- One of two level legs that carry a grip loop out from a lifting head's round body.
- Datum: the body's axis, x outwards. This leg runs along x, 52 mm to one side.
- Inner end: joins a steel collar, 67.5 mm outside radius and 25 mm high, at its mid-height.
- Outer end: takes the loop's shank, a 15 mm steel tube that ends at x = 183 and starts to curve at x = 239.5. The joint is permanent.
- Load: 250 N down on the loop at x = 291, shared by two legs.
- Wet surroundings; painted together with the collar.
- 60 a year.

The worst bending is at the collar, which this leg meets about 43 mm out: 125 N × 0.248 m = 31 N m. Tube of 18 x 2 mm has a section modulus of 363 mm³, so the stress is 85 MPa. If a hand on one side put everything on this leg, it would be 171 MPa, which S355 bears.

The inner end is coped to the collar's 67.5 mm radius, so the weld runs round a close joint. The outer end stops at x = 223 and is bored to 15.2 mm for 40 mm. That leaves a 0.1 mm gap all round the shank for silver brazing, and a 1.4 mm wall where the bending has fallen to under half. A small chamfer leads the shank in.

Once both ends are closed, hot air has no way out, so a 3 mm vent is drilled in the underside, where it does not collect water.

CAD program (CadQuery, mm):

```python
"""Handle leg left. Lies along x; its root is coped to the collar, whose axis is at +y."""

import math
import cadquery as cq

LEAD = 0.5  # lead-in chamfer of seats and pilots
BODY_D = 125
HANDLE_W = 104
COLLAR_T = 5
COLLAR_R = BODY_D / 2 + COLLAR_T
LEG_D, LEG_WALL, LEG_X0, LEG_X1 = 18, 2, 31, 223
LEG_SOCKET_D, LEG_SOCKET_L = 15.2, 40  # the loop is brazed in
LEG_VENT_X, LEG_VENT_D = 150, 3  # in the underside


def point_length(d):
    """Length of a 140 degree drill point."""
    return d / 2 * math.tan(math.radians(20))


leg = (
    cq.Workplane("YZ")
    .workplane(offset=LEG_X0)
    .circle(LEG_D / 2)
    .circle(LEG_D / 2 - LEG_WALL)
    .extrude(LEG_X1 - LEG_X0)
)
collar = cq.Workplane("XY").center(0, HANDLE_W / 2).circle(COLLAR_R).extrude(LEG_D, both=True)
socket = (
    cq.Workplane("XY")
    .polyline([
        (LEG_X1, 0),
        (LEG_X1, LEG_SOCKET_D / 2 + LEAD),
        (LEG_X1 - LEAD, LEG_SOCKET_D / 2),
        (LEG_X1 - LEG_SOCKET_L, LEG_SOCKET_D / 2),
        (LEG_X1 - LEG_SOCKET_L - point_length(LEG_SOCKET_D), 0),
    ])
    .close()
    .revolve(360, (0, 0), (1, 0))
)
vent = cq.Workplane("XY").center(LEG_VENT_X, 0).circle(LEG_VENT_D / 2).extrude(-LEG_D)

result = leg.cut(collar).cut(socket).cut(vent)
```
